At the end of a MIG torch's copper neck, one piece has to pass current to the contact tip, let the shielding gas out around it, and carry the nozzle's insulator. 500 a year, plus spares.

Datum is the neck's end face, forward is positive. The neck has an M10x1 thread outside and a 5 mm bore for wire and gas. The insulator surrounds the piece from −14 to 20: bore 13.2 up to 2, then an M10x0.75 thread from 3.5 to 11. In front of it the nozzle's bore is 12.2. The contact tip has an M6 stem, 6 long, and its shoulder belongs at 40.

It carries 250 A at 60% duty and gets hot. Welders change tips and holders with ordinary spanners, with the nozzle off and the insulator in place.

Everything here is round and threaded, so it is turned from bar. Brass C360 conducts well enough over 51 mm, cuts fine threads cleanly and does not seize on the copper neck.

The rear collar is 13 mm, the most that the insulator's 13.2 bore admits, and is tapped M10x1. The holder screws tight on the neck's end face, so current passes through a pressed face and not just the thread. A relief at the bottom of the thread makes sure the face is reached; its wall is 1.4 mm, the thinnest in the piece.

In front come the M10x0.75 thread for the insulator and a 9 mm stem. The stem leaves 1.6 mm all round inside the nozzle for gas, which comes out of two crossed 2 mm drillings, 22.5 ahead of the datum and just clear of the insulator.

Two flats, 8 mm across, follow from 25 to 31, where a spanner reaches them with the insulator on. The front is tapped M6, 7.5 deep, for the tip's 6 mm stem.

The model, in FreeCAD:

```python
"""Tip holder. Z runs forward from the collar's rear end; the brief's datum, the neck's end face, is at z = 11."""

import FreeCAD as App
import Part
from FreeCAD import Vector

SWAN_D = 10
TIP_SOCKET = 11
GAS_BORE = 5
TIP_COLLAR = 13
COLLAR_BORE = 13.2
STEM_THREAD_END = 22
INSULATOR_END = 31
TIP_STEM = 51
STEM_D = 9
STEM_THREAD = 10
TIP_THREAD = 6

edge = 0.3  # chamfer on the square outer edges
collar_r = (COLLAR_BORE - 0.2) / 2
relief_r = (SWAN_D + 0.2) / 2

# Half section (r, z) of a turned piece: up the outside, down the inside
TIP_HOLDER = [
    (collar_r - edge, 0),
    (collar_r, edge),
    (collar_r, TIP_COLLAR - edge),
    (collar_r - edge, TIP_COLLAR),
    (STEM_THREAD / 2, TIP_COLLAR),
    (STEM_THREAD / 2, STEM_THREAD_END),
    (STEM_D / 2, STEM_THREAD_END),
    (STEM_D / 2, TIP_STEM - edge),
    (STEM_D / 2 - edge, TIP_STEM),
    # tip thread
    (TIP_THREAD / 2, TIP_STEM),
    (TIP_THREAD / 2, TIP_STEM - 7.5),
    (GAS_BORE / 2, TIP_STEM - 7.5),
    (GAS_BORE / 2, TIP_SOCKET + edge),
    (GAS_BORE / 2 + edge, TIP_SOCKET),  # it screws tight on the neck's end face
    # neck thread and its relief
    (relief_r, TIP_SOCKET),
    (relief_r, TIP_SOCKET - 2),
    (SWAN_D / 2, TIP_SOCKET - 2),
    (SWAN_D / 2, 2),
    (relief_r, 2),
    (relief_r, edge),
    (relief_r + edge, 0),
]

points = [Vector(r, 0, z) for r, z in TIP_HOLDER]
section = Part.Face(Part.makePolygon(points + points[:1]))
holder = section.revolve(Vector(0, 0, 0), Vector(0, 0, 1), 360)

# spanner flats, 8 across
across, z0, z1 = 8, 36, 42
near_flat = Part.makeBox(STEM_D + 6, 3, z1 - z0, Vector(-STEM_D / 2 - 3, -across / 2 - 3, z0))
far_flat = Part.makeBox(STEM_D + 6, 3, z1 - z0, Vector(-STEM_D / 2 - 3, across / 2, z0))
holder = holder.cut(near_flat).cut(far_flat)

# gas holes along x and y
gas_z = INSULATOR_END + 2.5
length = STEM_D + 1
for way in (Vector(1, 0, 0), Vector(0, 1, 0)):
    start = Vector(0, 0, gas_z) - way * (length / 2)
    holder = holder.cut(Part.makeCylinder(1, length, start, way))

result = holder
Part.show(result)
```
